Inside a drum, one part joins a servo, a pan bearing and two battery cells. Datum: pan axis, servo's top face z = 0, front -y, mm.

- Servo below: 20 wide, M2 holes at (±8, -8) and (±8, 20), 16 mm horn upward.
- Bearing 40 x 52 x 7, underside z = 5, clamped from above by a flat ring.
- That ring's 2.5 mm screws: 61 mm circle, at 30, 150 and 270 degrees, through a shell flange resting at z = 10.
- Lower shell: seats at z = -11, at (±27.6, -8) and (±15.6, 24), screws from below.
- Rotor lug: radius 21.5 to 24, z = 2.5 to 4.5, 20 degrees wide. Stop it 152 degrees either side of the rear, at 2.5 N m.
- Cells 10 x 35 x 25 at x = ±17.4, z = -13.
- Board edge to hold down: z = -20, y = -19.
- Cable housing: 2.8 mm pegs at (±14.5, 0). A 7.9 x 4.2 plug passes at y = -17.6; its lead is tied below.
- Drum radius inside: 34.4. Overturning: 4 N m. Yearly: 1,200.

The bearing seat must stay round and stiff under 4 N m, about 77 N across its 52 mm. Glass-filled PBT suits that, and moulding gives the legs, walls and bosses in one piece. Moulding alone will not hold a press fit, so the seat is bored to 51.95 mm afterwards. Its rim ends 0.3 mm below the bearing's top, so the clamping ring always bears on the bearing. Two 2.4 mm holes under the outer ring let it be pushed out.

The stop is a block at the front, shaped to the lug's flank. The lug meets it with 2.5 N m / 23 mm = 109 N, about 26 MPa.

Below the 2 mm deck, two 1.7 mm walls stand 0.3 mm off the servo, carry the cells, and end 0.35 mm above the front board to keep it down. Four legs reach the shell. A post at the front takes the cable tie, and a 10 x 5.5 mm slot passes the plug.

The part in build123d (millimetres):

```python
"""Frame. The servo's top face, z = 0 in the brief, lies at z = 53 here."""

from math import cos, hypot, radians, sin, tan
from build123d import *

PAN_TRAVEL = 150
OVERRUN = 2  # from the end of a range to its hard stop
DRAFT = 0.6
CORNER_R = 1  # inside corners, half a wall
WALL = 2
PLAY = 0.1
PILOT_D = 2.1
BOSS_D = 5.5
DRUM_TOP = 65
POSTS = [(side * x, y) for x, y in ((27.6, -8), (15.6, 24)) for side in (1, -1)]
POST_TOP = 42
SERVO_W = 20
SERVO_HOLES = [(side * 8, y) for y in (-8, 20) for side in (1, -1)]
HORN_D = 16
M2_CLEAR = 2.3
M2_SINK_D = 4.5
BEARING_D = 52
BEARING_W = 7
SEAT_D = BEARING_D - 0.05
NIP = 0.3  # the outer ring stands proud by more than the widths scatter, so that the retainer always clamps it
INNER_LAND_D = 43
OUTER_LAND_D = 49
BEARING_Z, RIM_TOP = DRUM_TOP - BEARING_W, DRUM_TOP - NIP
DECK_Z, DECK_R = 53, 33.5
DECK_TOP = DECK_Z + WALL
CELL_WALL_X, CELL_WALL_T = SERVO_W / 2 + 0.3, 1.7
RETAINER_CIRCLE = 61
RETAINER_HOLES = [(RETAINER_CIRCLE / 2 * cos(radians(a)), RETAINER_CIRCLE / 2 * sin(radians(a))) for a in (30, 150, 270)]
HUB_LOW = DECK_TOP + 0.5
HUB_BORE = 36
LUG_R, LUG_HALF_ANGLE, LUG_H, LUG_FILLET, STOP_R = 24, 10, 2, 1.6, 21.9
PUSH_OUT_R, PUSH_OUT_D = 24.4, 2.4  # two holes under the bearing's outer ring
CASE_PEG_D = 2.8
CASE_PEGS = [(14.5, 0), (-14.5, 0)]
DECK_SLOT, DECK_SLOT_Y = (10, 5.5, 2.1), -17.6  # passes the lead's plug
TIE_POST = (0, -13)
TIE_POST_D = 3.4
TIE_POST_H = 7
FRONT_H = 19
FRONT_LOW = 14
FRONT_TOP = FRONT_LOW + FRONT_H
FRONT_PLAY = 0.25
UP = (0, 0, 1)
DOWN = (0, 0, -1)
ON_FLOOR = (Align.CENTER, Align.CENTER, Align.MIN)
SIDES = (1, -1)


def level(z):
    return Plane.XY.offset(z)


def outline(plane, corners):
    with BuildSketch(plane) as sketch:
        with BuildLine():
            Polyline(*corners, close=True)
        make_face()
    return sketch.sketch


def rounded(plane, spots, width, height, radius=0):
    with BuildSketch(plane) as sketch:
        with Locations(*spots):
            RectangleRounded(width, height, radius) if radius else Rectangle(width, height)
    return sketch.sketch


def turned(corners, mode=Mode.ADD):
    """Revolves a half section of (radius, z) about Z."""
    revolve(outline(Plane.XZ, corners), Axis.Z, mode=mode)


def drafted(sketch, way, length, mode=Mode.ADD, angle=DRAFT):
    """Extrudes a sketch so that it narrows by the draft."""
    for face in sketch.faces():
        with BuildPart(mode=Mode.PRIVATE) as prism:
            extrude(face, length, dir=way)
            sides = [f for f in prism.faces() if abs(f.normal_at().dot(Vector(way))) < 0.5]
            draft(sides, Plane(face.center(), z_dir=way), angle)
        add(prism.part, mode=mode)


def bosses(roots, way, d, length, angle=DRAFT, mode=Mode.ADD):
    """Round posts of diameter d at their roots."""
    with Locations(*[Plane(root, z_dir=way).location for root in roots]):
        if angle:
            Cone(d / 2, d / 2 - length * tan(radians(angle)), length, align=ON_FLOOR, mode=mode)
        else:
            Cylinder(d / 2, length, align=ON_FLOOR, mode=mode)


def holes(mouths, way, d, depth, angle=0):
    bosses(mouths, way, d, depth, angle, Mode.SUBTRACT)


def at_z(spots, z):
    return [(x, y, z) for x, y in spots]


def sector(z, middle, half_angle, inner, outer):
    with BuildSketch(level(z)) as sketch:
        with BuildLine():
            arcs = [CenterArc((0, 0), r, middle - half_angle, 2 * half_angle) for r in (inner, outer)]
            Line(arcs[0] @ 0, arcs[1] @ 0)
            Line(arcs[0] @ 1, arcs[1] @ 1)
        make_face()
    return sketch.sketch


def lug_outline(z=HUB_LOW):
    with BuildSketch(level(z)) as sketch:
        Circle(INNER_LAND_D / 2)
        add(sector(0, 90, LUG_HALF_ANGLE, HUB_BORE / 2, LUG_R))
        fillet([v for v in sketch.vertices() if v.Y > HUB_BORE / 2 and hypot(v.X, v.Y) < LUG_R - 1], LUG_FILLET)
    return sketch.sketch


seat, land = SEAT_D / 2, OUTER_LAND_D / 2
with BuildPart() as frame:
    turned([(0, DECK_Z), (DECK_R, DECK_Z), (DECK_R - PLAY / 2, DECK_TOP), (seat + WALL + 0.15, DECK_TOP), (seat + WALL, RIM_TOP), (seat + 0.5, RIM_TOP),
            (seat, RIM_TOP - 0.5), (seat, BEARING_Z), (land, BEARING_Z), (land - PLAY / 2, DECK_TOP), (0, DECK_TOP)])
    # the seat's wall is blended into the deck; inside, the blend leaves room for the hub's lug
    for rank, radius in ((1, CORNER_R), (0, CORNER_R / 2)):
        fillet(frame.edges().filter_by(GeomType.CIRCLE).filter_by_position(Axis.Z, DECK_TOP - PLAY, DECK_TOP + PLAY).sort_by(SortBy.RADIUS)[rank], radius)
    # the stop that the hub's lug meets from either side, with its whole flank
    with BuildPart():
        extrude(sector(DECK_TOP, -90, 180 - PAN_TRAVEL - OVERRUN - LUG_HALF_ANGLE, STOP_R, land + 0.5), HUB_LOW + LUG_H - DECK_TOP)
        for side in SIDES:
            extrude(lug_outline(DECK_TOP).rotate(Axis.Z, side * (PAN_TRAVEL + OVERRUN)), 2 * LUG_H, mode=Mode.SUBTRACT)
    # the post to which the cable housing's lead is tied
    bosses(at_z([TIE_POST], DECK_Z), DOWN, TIE_POST_D + PLAY, TIE_POST_H)
    bosses(at_z(RETAINER_HOLES, DECK_TOP), UP, BOSS_D + 0.2, DRUM_TOP - WALL - DECK_TOP)
    holes(at_z(RETAINER_HOLES, DRUM_TOP - WALL), DOWN, PILOT_D, DRUM_TOP - WALL - DECK_Z, DRAFT)
    bosses(at_z(POSTS, DECK_Z), DOWN, BOSS_D, DECK_Z - POST_TOP)
    holes(at_z(POSTS, POST_TOP), UP, PILOT_D, DECK_Z - POST_TOP - 0.5, DRAFT)
    # walls between servo and cells, which also hold the front board down
    walls = [(side * (CELL_WALL_X + CELL_WALL_T / 2), -1) for side in SIDES]
    drafted(rounded(level(DECK_Z), walls, CELL_WALL_T, 39), DOWN, DECK_Z - FRONT_TOP - FRONT_PLAY - PLAY)
    holes([(0, 0, DECK_Z)], UP, HORN_D + 0.6, WALL)
    holes([(side * PUSH_OUT_R, 0, BEARING_Z) for side in SIDES], DOWN, PUSH_OUT_D, BEARING_Z - DECK_Z, DRAFT)
    holes(at_z(CASE_PEGS, DECK_Z), UP, CASE_PEG_D + 2 * PLAY, WALL)
    extrude(rounded(level(DECK_Z), [(0, DECK_SLOT_Y)], *DECK_SLOT), WALL, mode=Mode.SUBTRACT)
    with Locations(*at_z(SERVO_HOLES, DECK_TOP)):
        CounterSinkHole(M2_CLEAR / 2, M2_SINK_D / 2, WALL, 90)

result = frame.part
```
